At rest, this cam keeps a lever from moving; later it pushes the lever home. Angles run from rearward toward up, about the cam shaft, which turns from −8 to +86 degrees. x starts at the bearing-side end.

- Shaft 7.58 mm; bearing inner ring 8.9 across at x=−0.1; crank face at x=6.7.
- A 3 mm pin in the crank drives the cam: radius 14.5, 175 degrees, x=5.5–6.7.
- Lever x=0.1–5.1, pivot 20.5 in front and 28 below. At rest its tooth's flat back lies 11.08 mm from the shaft axis at 198 degrees. From there the flat runs 1 mm up, to a tip of 0.5 mm radius, and 7.5 mm down. The lever swings up to 18 degrees, top rearward.
- Hold the tooth from −8 to +10 degrees with 0.08 mm gap. Past that, a roller draws it in toward the shaft; on return the cam pushes it out again.
- Rollers, 8 across, turn with the crank at radius 15, 59 and 142 degrees.
- 110 N in use, up to 1,180 N in a jam; 200 a year.

Only a concentric arc holds the lever without turning the shaft, so the cam has an arc of 11 mm radius from 187 to 265 degrees. It faces the tooth until the shaft has turned 11 degrees.

In use, 110 N on 4.8 mm of width gives about 280 MPa on the arc, and about 750 MPa on the shoulder that pushes the tooth home. In a jam the load can fall on the shoulder behind the arc, of 1.5 mm radius: 0.418·√(1,180 × 210,000/(4.8 × 1.5)) = 2,450 MPa. That needs a hard skin, so the cam is milled from 16MnCr5 and case-hardened. Bore and arc are ground in one holding, which protects the 0.08 mm gap.

Behind the arc, a nose and a shoulder push the tooth home. A hollow beside the hub gives the tooth room when it is drawn in.

The drive arm is 1.2 mm thick and passes 0.4 mm behind the lever. Its hole is 3.1 mm; that play does not matter on a concentric arc. An 8.8 mm nose faces only the bearing's inner ring.

The part in CadQuery (millimetres):

```python
"""Lock cam, drawn at rest: Z is the brief's x, from the same end; X points rearward and Y up."""

import math
import cadquery as cq


def polar(radius, angle, centre=(0, 0)):
    return centre[0] + radius * math.cos(math.radians(angle)), centre[1] + radius * math.sin(math.radians(angle))


def direction(a, b):
    return math.degrees(math.atan2(b[1] - a[1], b[0] - a[0]))


EDGE = 0.3
SMALL_CORNER = 1.6
BIG_NECK = 7.6
LOCK_NOSE, LOCK_ARM_T, LOCK_L = 0.3, 1.2, 6.7
NOSE_D = 8.8
CRANK_CHEEK = polar(14.5, 175)
LOCK_R, LOCK_ARC, LOCK_CORNER = 11, (187, 265), 3
LOCK_HUB_R, LOCK_SHOULDER, LOCK_SHOULDER_R = 5.5, polar(8.5, 174), 1.5
LOCK_HOLLOW = polar(LOCK_HUB_R + SMALL_CORNER, 135)  # room for the tooth at full stroke
LOCK_PIN, LOCK_PIN_HOLE, LOCK_EYE_R, LOCK_RIM_R = CRANK_CHEEK, 3.1, 2.8, 11.5


def band(z, *circles):
    """The outline at height z of a band laid anticlockwise round circles (x, y, radius); a negative radius is a hollow."""
    runs = []
    for a, b in zip(circles, circles[1:] + circles[:1]):
        lean = (a[2] - b[2]) / math.dist(a[:2], b[:2])
        heading = direction(a, b) + math.degrees(math.asin(lean if abs(lean) < 1 - 1e-9 else round(lean)))
        runs.append((polar(a[2], heading - 90, a), polar(b[2], heading - 90, b), heading, b))
    outline = cq.Workplane("XY", origin=(0, 0, z)).moveTo(*runs[0][0])
    for (start, end, heading, circle), (onward, _, next_heading, _) in zip(runs, runs[1:] + runs[:1]):
        if math.dist(start, end) > 1e-6:
            outline = outline.lineTo(*end)
        if math.dist(end, onward) > 1e-6:
            turn = (next_heading - heading) % 360
            if circle[2] < 0:
                turn -= 360
            outline = outline.threePointArc(polar(circle[2], heading - 90 + turn / 2, circle), onward)
    return outline.close()


def seat(face, d, depth, edge=EDGE):
    """The shaft's bore with its lead-in."""
    return face.cskHole(d, d + 2 * edge, 90, depth)


def lock_cam_face(z, radius=LOCK_R):
    """The locking arc, and behind it the nose and shoulder that follow the tooth while the roller moves it."""
    nose, tail = (polar(radius - LOCK_CORNER, angle) for angle in LOCK_ARC)
    return band(z, (0, 0, LOCK_HUB_R), (*LOCK_HOLLOW, -SMALL_CORNER), (*LOCK_SHOULDER, LOCK_SHOULDER_R), (*nose, LOCK_CORNER), (0, 0, radius), (*tail, LOCK_CORNER))


cam = cq.Workplane("XY").circle(NOSE_D / 2).extrude(LOCK_NOSE)
cam = cam.union(lock_cam_face(LOCK_NOSE).extrude(LOCK_L - LOCK_NOSE))

# the arm by which the crank drives it passes behind the lever
arm = band(
    LOCK_L - LOCK_ARM_T,
    (0, 0, LOCK_HUB_R),
    (*LOCK_PIN, LOCK_EYE_R),
    (0, 0, LOCK_RIM_R),
    (*polar(LOCK_RIM_R - LOCK_CORNER, LOCK_ARC[1]), LOCK_CORNER),
).extrude(LOCK_ARM_T)
cam = cam.union(arm)

for end in ("<Z", ">Z"):
    cam = seat(cam.faces(end).workplane(origin=(0, 0, 0)), BIG_NECK, LOCK_L)
cam = cam.faces(">Z").workplane(origin=(0, 0, 0)).pushPoints([LOCK_PIN]).hole(LOCK_PIN_HOLE, LOCK_ARM_T)

result = cam
```
